**Job:** carries the hitch of a driverless towing vehicle and leads its pull into the chassis.

**Neighbours, measured from the base plate's top on the centre line:**
- Base plate below; underside of the deck at 243 mm.
- A 12 mm upright spine plate meets its front face in the middle. From 55 to 123 mm up it is notched 60 mm deep, which leaves room for the sensors.
- The hitch's flat plate, 180 mm wide, bears on its rear face. It is centred 105 mm up and has clearance holes for four M12 screws on 140 × 80 mm. The screws reach 20 mm past it.
- Two sensors stick forward out of that plate: one at its centre with a 24 mm hexagon nut, one 32 mm lower with an 18 mm nut.

**Load:** 1,500 N rearward at the centre of the hitch plate.

**Number:** 150 a year, for indoor use.

The 1,500 N pull acts 105 mm above the base plate. If the post had to stand alone, its root would see 158 N m. A plate 180 mm wide and 20 thick has a section modulus of 12,000 mm³, so that is 13 MPa, and the spine in front of it lowers this further.

The thickness really comes from the screws: 20 mm of S235 gives the M12 threads their full 20 mm of engagement, with no nuts in a place that is hard to reach. The post runs the whole 243 mm up to the deck.

One window, 36 × 68 mm with 12 mm corners, clears both sensor nuts. It lies between the screw columns, so it takes nothing from the threads. The outline and window are laser cut, and the four threads are drilled and tapped once the chassis is welded.

The part in CadQuery (millimetres):

```python
"""Hitch post, lying flat: x is across the vehicle, y is up and z is rearward, from the front face at z = 0.

The origin is level with the hitch's centre, 105 above the base plate's top. BASE_Z, DECK_Z and HITCH_Z are heights over the floor.
"""

import cadquery as cq


def four(x, y):
    return [(i * x, j * y) for j in (-1, 1) for i in (-1, 1)]


BASE_Z = 33
BASE_T = 12
BASE_TOP = BASE_Z + BASE_T
DECK_Z = 288
WALL_H = DECK_Z - BASE_TOP
HITCH_Z = 150
HITCH_SCREWS = four(70, 40)
POST_W, POST_T = 180, 20
PIN_SENSOR_DROP = 32
SENSOR_WINDOW = (36, 68)

window = (
    cq.Workplane("XY", origin=(0, -PIN_SENSOR_DROP / 2, 0))
    .rect(*SENSOR_WINDOW)
    .extrude(POST_T)
    .edges("|Z")
    .fillet(12)
)

post = (
    cq.Workplane("XY", origin=(0, BASE_TOP - HITCH_Z, 0))
    .box(POST_W, WALL_H, POST_T, centered=(True, False, False))
    .faces(">Z")
    .workplane(origin=(0, 0, POST_T))
    .pushPoints(HITCH_SCREWS)
    .hole(12)
    .cut(window)
)

result = post
```
